The seat of an adjustable bench hangs on two of these, one inside each wooden end rail, so 40,000 are made a year. On the rail's inner face there is room 239 mm long and 32 mm high, from the rail's lower edge up; a 16 mm steel journal turns in the piece at mid-length, 18 mm above that edge, and lifts it with up to 1,600 N. At 15 mm above the edge are the 8 mm pivots of a levelling scissor, one fixed 90 mm to one side, one sliding from 40 to 91 mm on the other, with heads 12 mm wide and 2.5 mm high on the wood side; when the sitter perches on a front corner they push and pull with an estimated 1,300 N.

Wood would wear under a turning journal and swell round it, so a plate of 2.5 mm S355, zinc plated, carries it in a 16.1 mm hole. At 1,600 N the bearing pressure is 1,600 / (16 x 2.5) = 40 MPa.

The plate is 236 x 30 mm and fits between the frame's corners. Fixed pivot and slot are pierced in 4 mm embosses, so the pivot heads turn in the hollow behind and clear the wood by over 1 mm. Forming comes before piercing, which keeps the holes true. The slot is 8.1 mm wide and runs past both ends of the pin's travel, so the scissor never acts as a stop.

Four 5.5 mm holes take 5 mm wood screws. Two lie 22 mm either side of the journal, close to the lifting load. The other two are 110 mm out, beyond both scissor pivots, and hold against their push and pull.

CAD program (CadQuery, mm):

```python
"""Upper plate. The origin is at mid-length on the wood side, 15 mm above the rail's lower edge; x points up, y along the rail and z away from the wood."""

from math import sqrt
import cadquery as cq

SIDES = (1, -1)
STROKE = 90
FRAME_Z = 396
APRON_H = 56
BASE_Z = FRAME_Z - APRON_H / 2  # height of the scissor's lower pivots, seat at its lowest
PLATE_SCREW_HOLE = 5.5
SPINDLE_Z = FRAME_Z + 18
PLAY = 0.1
SOCKET_D = 16
SHEET_T = 2.5
PLATE_Z, PLATE_H, PLATE_L = FRAME_Z + 15, 30, 236
PLATE_SCREWS = [(x, s * y) for x, y in ((4, 22), (0, 110)) for s in SIDES]
BOSS_D, BOSS_H, SHEET_CORNER = 14, 4, 3  # embosses make room for the rivets' heads
BAR_L, PIVOT_Y = 186, -90
PIVOT_D = 8
BAR_RISE = PLATE_Z - BASE_Z
SLIDE_LOW, SLIDE_HIGH = (PIVOT_Y + sqrt(BAR_L**2 - (BAR_RISE + lift) ** 2) for lift in (0, STROKE))
SLOT_FROM, SLOT_TO = SLIDE_HIGH - 2, SLIDE_LOW + 1  # the rivets reach neither end
SLOT_Y, SLOT_L = (SLOT_FROM + SLOT_TO) / 2, SLOT_TO - SLOT_FROM


def boss(y, z, length):
    width = BOSS_D + 2 * BOSS_H
    base = cq.Workplane("XY", origin=(0, y, z))
    if length:
        base = base.slot2D(length + width, width, 90)
    else:
        base = base.circle(width / 2)
    return base.extrude(BOSS_H, taper=45)


def emboss_guide(sheet):
    """The raised seat of the fixed pivot and the raised slot."""
    guides = ((PIVOT_Y, 0), (SLOT_Y, SLOT_L))
    for y, length in guides:
        sheet = sheet.union(boss(y, SHEET_T, length))
    for y, length in guides:
        sheet = sheet.cut(boss(y, 0, length))
    return sheet


def pierce_guide(sheet):
    width = PIVOT_D + PLAY
    pivot = cq.Workplane("XY", origin=(0, PIVOT_Y, 0)).circle(width / 2).extrude(SHEET_T + BOSS_H)
    slot = (
        cq.Workplane("XY", origin=(0, SLOT_Y, 0))
        .slot2D(SLOT_L + width, width, 90)
        .extrude(SHEET_T + BOSS_H)
    )
    return sheet.cut(pivot).cut(slot)


plate = (
    cq.Workplane("XY")
    .rect(PLATE_H, PLATE_L)
    .extrude(SHEET_T)
    .edges("|Z")
    .fillet(SHEET_CORNER)
    .faces(">Z")
    .workplane(origin=(0, 0, 0))
    .pushPoints(PLATE_SCREWS)
    .hole(PLATE_SCREW_HOLE)
    .pushPoints([(SPINDLE_Z - PLATE_Z, 0)])
    .hole(SOCKET_D + PLAY)
)
plate = emboss_guide(plate)
plate = pierce_guide(plate)

result = plate
```
